Two battery packs and a power board must slide out of a sealed cylinder as one unit. Please design what carries them.

Measure forward from the tail cap's inner face. The cap's spigot reaches 40 mm, with a 146 mm bore. The entry bore is 170 mm. Two facing slots, 6.6 mm wide with floors 169.2 mm apart, guide the unit. Their round blind ends are at 761.3 mm (port) and 801.3 mm (starboard). The front cap is hollow, 146 mm wide, to 962 mm.

The packs, 636 x 129 x 43 mm and 8.4 kg each, lie above and below, centred at 378 mm, held by 9 mm cable ties. End blocks are bolted through with M5 screws at 53.5 and 702.5 mm, 48 mm either side. The lower ones also serve as feet, 62 mm below the axis. The board has M3 pillars on a 148 x 86 mm pattern centred at 794 mm. The lower pack's lead must cross to the board. Expect a 60 N pull by hand. Two a year.

One flat sheet does the job: 6 mm acetal, laser-cut. It insulates, slides dry in metal slots and leaves 0.6 mm of play in their width.

The body is 168 mm wide, which passes the 170 mm bore. Its front shoulders are staggered by 40 mm to match the slots' ends, so the tray only goes fully home one way round. Its rear shoulders stop 1 mm short of the tail cap's spigot. A 120 mm tongue at each end enters the hollow caps, and each has a 90 x 24 mm hand hole. The 12 mm strip beyond it sees about 5 MPa at a 60 N pull.

Three pairs of slots take the ties beside the packs. Four 5.5 mm holes hold the end blocks, four M3 threads the board's pillars, and a 26 x 18 mm slot passes the lower pack's lead.

In the cylinder the slots carry the weight along both edges. On its feet the bare sheet would sag badly over 649 mm, so it relies on the tied packs for stiffness.

The unit can't be lifted by its hand holes. The packs alone would put about 67 N on the front one, and the sheet ahead of the front block would bend by about 27 mm, or strain the board that is screwed to it. So the laser engraves "PULL ONLY" in the top face beside both holes, 0.3 mm deep. The words stand on the packs' side of each hole, which leaves the 12 mm strips whole, and read from the tray's ends. The unit is lifted by two straps under the packs.

The part in FreeCAD (millimetres):

```python
"""Battery tray. Carries packs and power board out as one, with a hand hole at each end to pull it by. Its shoulders stop in the guides and on the tail cap.
x points aft and y to starboard. The tail cap's inner face is x = 390, and the cylinder's axis is y = 0, z = 0, in the middle of the sheet."""

import math
import FreeCAD as App
import Part
from FreeCAD import Vector

CARD_HOLES = (148, 86)
CYL_X = (-490, 390)
CYL_SPIGOT = 40
GUIDE_X = (-380, -420)
GUIDE_STOP = 12
SHELF_T, SHELF_W, SHELF_X_ENDS, TONGUE_W, HAND_HOLE = 6, 168, (-532, 389), 120, (24, 90)
CELL_D, CELL_L, PACK_X, TIE_X, POWER_X = 43, 91, 12, (-220, 12, 244), -404  # 21 M-size cells a pack
PACK_L = 7 * CELL_L - 1
STOP_T = 12
STOP_PLAY = 0.5
STOP_SCREW_Y = 48
STOP_X = [PACK_X + s * (PACK_L / 2 + STOP_PLAY + STOP_T / 2) for s in (-1, 1)]
CLEAR = {3: 3.4, 4: 4.5, 5: 5.5, 6: 6.6, 8: 9, 10: 11}
SIDES = (-1, 1)


def outline(points):
    """A face through (x, y) or (x, y, corner); a positive corner is a radius, a negative one a chamfer."""
    ends = []
    for k, (x, y, *corner) in enumerate(points):
        here = Vector(x, y, 0)
        back, on = ((Vector(*points[i % len(points)][:2], 0) - here).normalize() for i in (k - 1, k + 1))
        size, half = corner[0] if corner else 0, back.getAngle(on) / 2
        cut = size / math.tan(half) if size > 0 else -size
        crown = here + (back + on).normalize() * (size / math.sin(half) - size) if size > 0 else None
        ends.append((here + back * cut, crown, here + on * cut))
    edges = []
    for (start, crown, end), following in zip(ends, ends[1:] + ends[:1]):
        if (end - start).Length > 1e-6:
            edges.append((Part.Arc(start, crown, end) if crown else Part.LineSegment(start, end)).toShape())
        if (following[0] - end).Length > 1e-6:
            edges.append(Part.LineSegment(end, following[0]).toShape())
    return Part.Face(Part.Wire(edges))


CARD_POSTS = [(sx * CARD_HOLES[0] / 2, sy * CARD_HOLES[1] / 2) for sx in SIDES for sy in SIDES]
TIE_Y = 1.5 * CELL_D + 2.25
TIE_W = 9
PACK_LEAD_AT = (-337, -66)
MARK_IN, MARK_H, MARK_D = 18, 8, 0.3  # the words lie so far inward of each hand hole's middle, between the hole and the board or end block
STOP_HOLES = [(x, s * STOP_SCREW_Y) for x in STOP_X for s in SIDES]

# DejaVu Sans capitals, 2048 units to the em: advance, then contours; an inner list holds the control points of a curve
LETTERS = {
    "P": (1235, [
        [(201, 0), (201, 1493), (657, 1493), [(908, 1493), (1165, 1266), (1165, 826), (908, 600)], (657, 600), (403, 600), (403, 0)],
        [(403, 1327), (403, 766), (657, 766), [(798, 766), (952, 912), (952, 1181), (798, 1327)], (657, 1327)]]),
    "U": (1499, [
        [(178, 1493), (381, 1493), (381, 586), [(381, 346), (555, 135), (944, 135), (1118, 346)], (1118, 586), (1118, 1493),
         (1321, 1493), (1321, 561), [(1321, 269), (1032, -29), (467, -29), (178, 269)], (178, 561)]]),
    "L": (1141, [[(201, 1493), (403, 1493), (403, 170), (1130, 170), (1130, 0), (201, 0)]]),
    " ": (651, []),
    "O": (1612, [
        [(807, 1520), [(1121, 1520), (1497, 1099), (1497, 392), (1121, -29), (492, -29), (115, 391), (115, 1099), (492, 1520)]],
        [(807, 1356), [(587, 1356), (328, 1028), (328, 463), (587, 135), (1027, 135), (1284, 463), (1284, 1028), (1027, 1356)]]]),
    "N": (1532, [
        [(201, 1493), (473, 1493), (1135, 244), (1135, 1493), (1331, 1493), (1331, 0), (1059, 0), (397, 1249), (397, 0), (201, 0)]]),
    "Y": (1251, [
        [(-4, 1493), (213, 1493), (627, 879), (1038, 1493), (1255, 1493), (727, 711), (727, 0), (524, 0), (524, 711)]]),
}
KERN = {"LY": -272}
ASCENT, DESCENT = 1901, -483


def contour_face(contour, origin, scale):
    """A face inside one contour of a letter."""
    def place(p):
        return (Vector(p[0], p[1], 0) + origin) * scale

    edges, controls, last = [], [], place(contour[0])
    for item in contour[1:] + contour[:1]:
        if isinstance(item, list):
            controls = [place(p) for p in item]
            continue
        here = place(item)
        if controls:
            poles = [last] + controls + [here]
            curve = Part.BSplineCurve()
            curve.buildFromPolesMultsKnots(poles, [3] + [1] * (len(poles) - 3) + [3], list(range(len(poles) - 1)), False, 2)
            edges.append(curve.toShape())
        else:
            edges.append(Part.LineSegment(last, here).toShape())
        controls, last = [], here
    return Part.Face(Part.Wire(edges))


def words(text, size, height):
    """Solid letters standing on z = 0, with the middle of the line's advance and of its ascent and descent at the origin."""
    pen, placed = 0, []
    for k, char in enumerate(text):
        advance, contours = LETTERS[char]
        if contours:
            placed.append((pen, contours))
        pen += advance + KERN.get(text[k:k + 2], 0)
    middle = Vector(pen / 2, (ASCENT + DESCENT) / 2, 0)
    solids = []
    for start, contours in placed:
        outer, *inner = [contour_face(c, Vector(start, 0, 0) - middle, size / 2048).extrude(Vector(0, 0, height)) for c in contours]
        solids.append(outer.cut(inner[0]) if inner else outer)
    return solids


(front, back), heel, wide, narrow = SHELF_X_ENDS, CYL_X[1] - CYL_SPIGOT - 1, SHELF_W / 2, TONGUE_W / 2
edges = [[(front, s * narrow, 10), (x + GUIDE_STOP - 0.5, s * narrow, 3), (x + GUIDE_STOP - 0.5, s * wide, -4), (heel, s * wide, 2), (heel, s * narrow, 3), (back, s * narrow, 10)] for s, x in zip(SIDES, GUIDE_X)]
bottom, up = Vector(0, 0, -SHELF_T / 2), Vector(0, 0, SHELF_T)
part = outline(edges[0] + edges[1][::-1]).translated(bottom).extrude(up)

cuts = []
hx, hy = HAND_HOLE[0] / 2, HAND_HOLE[1] / 2
for x in (front + HAND_HOLE[0], back - HAND_HOLE[0]):
    hole = outline([(x - hx, -hy, 10), (x + hx, -hy, 10), (x + hx, hy, 10), (x - hx, hy, 10)])
    cuts.append(hole.translated(bottom).extrude(up))
for x in TIE_X:
    for s in SIDES:
        cuts.append(Part.makeBox(TIE_W + 0.4, 4.5, SHELF_T, Vector(x - (TIE_W + 0.4) / 2, s * TIE_Y - 4.5 / 2, -SHELF_T / 2)))

# slot for the pack leads, 26 x 18
r, c = 18 / 2, (26 - 18) / 2
slot = Part.Wire([
    Part.LineSegment(Vector(-c, -r, 0), Vector(c, -r, 0)).toShape(),
    Part.Arc(Vector(c, -r, 0), Vector(c + r, 0, 0), Vector(c, r, 0)).toShape(),
    Part.LineSegment(Vector(c, r, 0), Vector(-c, r, 0)).toShape(),
    Part.Arc(Vector(-c, r, 0), Vector(-c - r, 0, 0), Vector(-c, -r, 0)).toShape(),
])
cuts.append(Part.Face(slot).translated(Vector(*PACK_LEAD_AT, -SHELF_T / 2)).extrude(up))

for x, y in CARD_POSTS:
    cuts.append(Part.makeCylinder(3 / 2, SHELF_T, Vector(POWER_X + x, y, -SHELF_T / 2)))
for x, y in STOP_HOLES:
    cuts.append(Part.makeCylinder(CLEAR[5] / 2, SHELF_T, Vector(x, y, -SHELF_T / 2)))
part = part.cut(cuts)

# engraved by the laser: the sheet bends too far if the unit is lifted by its hand holes
marks = []
for x, turn in ((front + HAND_HOLE[0] + MARK_IN, -90), (back - HAND_HOLE[0] - MARK_IN, 90)):
    at = App.Placement(Vector(x, 0, SHELF_T / 2 - MARK_D), App.Rotation(Vector(0, 0, 1), turn))
    marks += [letter.transformed(at.toMatrix()) for letter in words("PULL ONLY", MARK_H, MARK_D + 1)]
part = part.cut(marks)

result = part
Part.show(result)
```
